This is the lower cooling surface of a processor cooler: it takes about 180 W from eight parallel copper tubes, 6 ±0.05 mm in diameter, and gives it to the air that a 120 mm fan blows from front to back. Measured from the tower's middle axis, the tubes stand 27.5 and 49.5 mm to each side, 7.5 mm in front and behind, with 90 mm of their length free; the fan's soft pads bear on the front, 23 mm ahead of the axis and from 45 mm out, and two flat leads, 5.2 × 1.3 and 3.9 × 1.3 mm, run down the middle of the front. On each side a 1 mm wire parallel to the tubes, centred 55.6 mm out and 12.3 mm ahead, pulls forwards with 7 N and must be caught without tools; 200,000 stacks are needed a year, from one die, and the tubes can't be soldered again.

Air cooling needs surface, so the stack is 44 fins of 0.4 mm aluminium 1050 strip, each 119 × 46 mm. At about 4,640 mm² a side they give 44 × 2 × 4,640 mm² = 0.41 m².

Each fin has eight drawn collars that reach the next fin. They set the pitch of 2.02 mm and leave 1.62 mm for air. Their bore is 5.9 mm, +0.04/−0.06, so a press fit grips every tube by 0.01 to 0.21 mm, and the soft collar stretches as it goes on. Folded hooks along the sides tie each fin to the next, and folded skirts close the middle 12.8 mm of each side; apart from the hooks, the rest stays open.

The front is set back 2 mm over the middle 82 mm, so the air can spread behind the fan's hub, while the pads still land on full-depth fin. A duct 14 mm wide goes 4 mm deeper for the leads. The side notches are 4.5 mm deep with a front wall undercut by 34 degrees, so a forward pull draws the wire further in. Front and rear are alike, so a fin can't go on the wrong way round.

The part in CadQuery (millimetres):

```python
"""Fin stack."""

import cadquery as cq

PIPE_D = 6
LEG_Y, INNER_X, OUTER_X = 7.5, 27.5, 49.5
LEGS = [(sx * x, sy * LEG_Y) for x in (INNER_X, OUTER_X) for sx in (-1, 1) for sy in (-1, 1)]
PUNCHED_GRIP = 0.1  # their interference in the fins' drawn collars, which stretch as they go on
FINS = 44
FIN_T = 0.4
FIN_PITCH = 2.02
FIN_X, FIN_Y, FIN_CORNER = 59.5, 23, 4
PLENUM_X, PLENUM, DUCT_X, DUCT_Y = 41, 2, 7, 17  # air gap behind the fan and duct for the leads; the same at the rear
NOTCH_X, NOTCH_MOUTH, NOTCH_ROOT = 55, 10.3, 13.3  # dovetail that keeps the clip in
SKIRT_X, SKIRT_Y = 57.4, 6.4
LOCK_Y, LOCK_W, LOCK_SLOT = 14.5, 5, 0.6  # a pair of hooks, which nest in the next fin's and are drawn as one with them
SEAM_L, SEAM_W, SEAM_DEEP, SEAM_ANGLE = 1.7, 0.25, 0.08, 45  # where one fin's hooks and skirt meet the next


def all_round(quarter):
    """An outline that is symmetric both ways, from its first quarter."""
    half = quarter + [(x, -y) for x, y in reversed(quarter)]
    return (half + [(-x, -y) for x, y in half])[::-1]


FIN_OUTLINE = all_round([
    (DUCT_X, DUCT_Y), (DUCT_X, FIN_Y - PLENUM), (PLENUM_X, FIN_Y - PLENUM), (PLENUM_X + PLENUM, FIN_Y),
    (FIN_X - FIN_CORNER, FIN_Y), (FIN_X, FIN_Y - FIN_CORNER), (FIN_X, NOTCH_MOUTH), (NOTCH_X, NOTCH_ROOT),
    (NOTCH_X, SKIRT_Y + 2), (SKIRT_X, SKIRT_Y + 0.5)])
HOOKS = [
    (side * (FIN_X - FIN_T / 2), y + s * (LOCK_W + LOCK_SLOT) / 4)
    for side in (-1, 1) for y in (-LOCK_Y, LOCK_Y) for s in (-1, 1)]
SKIRTS = [(side * (SKIRT_X - FIN_T / 2), 0) for side in (-1, 1)]
COLLAR_D = PIPE_D - PUNCHED_GRIP

fin = (
    cq.Workplane("XY")
    .polyline(FIN_OUTLINE).close().extrude(FIN_T)
    # collars and folded edges
    .pushPoints(LEGS).circle(COLLAR_D / 2 + FIN_T).extrude(FIN_PITCH)
    .pushPoints(HOOKS).rect(FIN_T, (LOCK_W - LOCK_SLOT) / 2).extrude(FIN_PITCH)
    .pushPoints(SKIRTS).rect(FIN_T, 2 * SKIRT_Y).extrude(FIN_PITCH)
    .pushPoints(LEGS).circle(COLLAR_D / 2).cutBlind(FIN_PITCH)
)

for side in (-1, 1):
    for s in (-1, 1):  # seams of the nested hooks
        seam = cq.Workplane("XY").box(2 * SEAM_DEEP, SEAM_L, SEAM_W).rotate((0, 0, 0), (1, 0, 0), s * SEAM_ANGLE)
        for y in (-LOCK_Y, LOCK_Y):
            fin = fin.cut(seam.translate((side * FIN_X, y + s * LOCK_W / 5, (FIN_T + FIN_PITCH) / 2)))
    # and of the skirts
    skirt_seam = cq.Workplane("XY").box(2 * SEAM_DEEP, 2 * SKIRT_Y, SEAM_W)
    fin = fin.cut(skirt_seam.translate((side * SKIRT_X, 0, FIN_PITCH - SEAM_W)))

first = fin.solids().val()
stack = first.fuse(*[first.translate(cq.Vector(0, 0, i * FIN_PITCH)) for i in range(1, FINS)]).clean()

result = cq.Workplane(obj=stack)
```
